- Lower end of a robot's forearm rod, turning on the wrist pin.
- Datum: the pin's axis and the rod's axis, which cross at right angles.
- A second rod's eye turns on the same pin and is the mirror of this one about the rod's axis. Each holds a sealed double-row bearing, 42 mm outside and 16 wide, with its middle 12.5 mm to its own side.
- The rod's end bears on this part 145 mm from the pin. It has a pilot of 16 mm, 10 long, and an M12 thread for a screw on the rod's axis.
- Seen from the pin, the two rods close to 12° apart.
- Load: up to 8 kN along the rod in a crash; lighter pulls four million times a year.
- 160 a year.

Two eyes on one pin must pass each other, so the part is cranked. Its body is a 22 mm plate whose flat face lies 34 mm from the rod's axis, and a lug at the far end reaches back to that axis.

Left in the plate, the bearing would sit far off the rod's line. A boss, 31.5 high from the flat face, brings its middle to 12.5 mm. It ends 2.5 mm short of the rod's plane, so two facing eyes clear by 5. The bearing goes in from the flat face against a 2 mm shoulder, and a circlip holds it.

The lug narrows from 25 mm at the rod to 20 toward the pin. That is about 5° to each side, inside half of the 12°. In the 30 x 22 shank, 8 kN acts at most 23 mm off centre and gives about 88 MPa, so milled 6061 is enough. Tumbling rounds the edges.

The part in OpenSCAD (millimetres):

```openscad
// Wrist eye. Flat face on z = 0. The lug sets the eye off the rod's axis, so that left and right eyes nest;
// the boss brings the bearing back to within 12.5 of that axis.

$fn = 180;
eps = 0.01;

LEAD_IN = 0.5;
CLEAR_12 = 13.5;
BEARING_D = 42;
DOUBLE_W = 16;
GROOVE_D = 44.5;
GROOVE_W = 1.85;
SPACER_L = 9;
SHANK_W = 30;
NECK_R = 40;
WRIST_R = 31;
WRIST_NECK = 70;
WRIST_L = 145;
WRIST_T = 22;
WRIST_HOLE = 36;
WRIST_FLOOR = 2;
WRIST_BOSS_R = 27;
LUG_L = 30;
LUG_T = 23;
LUG_AXIS = 12;
LUG_W = [20, 25];  // at the screw's head and at the rod's end: the two eyes' lugs stay apart when the rods close to 12 degrees
LUG_PILOT = 16;
LUG_PILOT_L = 10;
CRANK = WRIST_T + LUG_AXIS;  // from a wrist eye's flat face to the rod's axis
WRIST_PAIR = DOUBLE_W + SPACER_L / 2;  // the bearings of a left and a right eye, with one spacer between them, reach so far to each side of the rods' plane
WRIST_SEAT = CRANK - WRIST_PAIR;  // from the flat face to the bearing
WRIST_BOSS = WRIST_SEAT + DOUBLE_W + WRIST_FLOOR;

// A round eye that runs out into a square shank.
module eye_outline(r, neck, length) {
    half = SHANK_W / 2;
    offset(r = -NECK_R) offset(delta = NECK_R) {
        hull() {
            circle(r);
            translate([0, -half]) square([neck, SHANK_W]);
        }
        translate([0, -half]) square([length, SHANK_W]);
    }
}

// A hole of this half section, as [radius, depth], down from z = 0.
module cut_hole(points) {
    rotate_extrude()
        polygon(concat(
            [[0, eps], [points[0][0], eps]],
            [for (p = points) [p[0], -p[1]]],
            [[0, -points[len(points) - 1][1]]]
        ));
}

module drilled(d, depth) {
    cut_hole([[d / 2, 0], [d / 2, depth]]);
}

// A reamed or bored hole with its lead-in.
module fitted(d, depth) {
    cut_hole([[d / 2 + LEAD_IN, 0], [d / 2, LEAD_IN], [d / 2, depth]]);
}

// Seat for 42 mm bearings down to a shoulder, with the circlip's groove above the first.
module bearing_seat(top, floor_depth, hole, through) {
    r = BEARING_D / 2;
    cut_hole([
        [r + LEAD_IN, 0], [r, LEAD_IN],
        [r, top - GROOVE_W], [GROOVE_D / 2, top - GROOVE_W], [GROOVE_D / 2, top], [r, top],
        [r, floor_depth], [hole / 2, floor_depth], [hole / 2, through]
    ]);
}

module lug_outline() {
    polygon([
        [WRIST_L - LUG_L, -LUG_W[0] / 2], [WRIST_L, -LUG_W[1] / 2],
        [WRIST_L, LUG_W[1] / 2], [WRIST_L - LUG_L, LUG_W[0] / 2]
    ]);
}

difference() {
    union() {
        linear_extrude(WRIST_T) eye_outline(WRIST_R, WRIST_NECK, WRIST_L);
        linear_extrude(WRIST_T + LUG_T) lug_outline();
        cylinder(r = WRIST_BOSS_R, h = WRIST_BOSS);
    }
    rotate([180, 0, 0])
        bearing_seat(WRIST_SEAT, WRIST_SEAT + DOUBLE_W, WRIST_HOLE, WRIST_BOSS + eps);
    translate([WRIST_L, 0, CRANK]) rotate([0, 90, 0]) {
        drilled(CLEAR_12, LUG_L + eps);
        fitted(LUG_PILOT, LUG_PILOT_L + 1);
    }
}
```
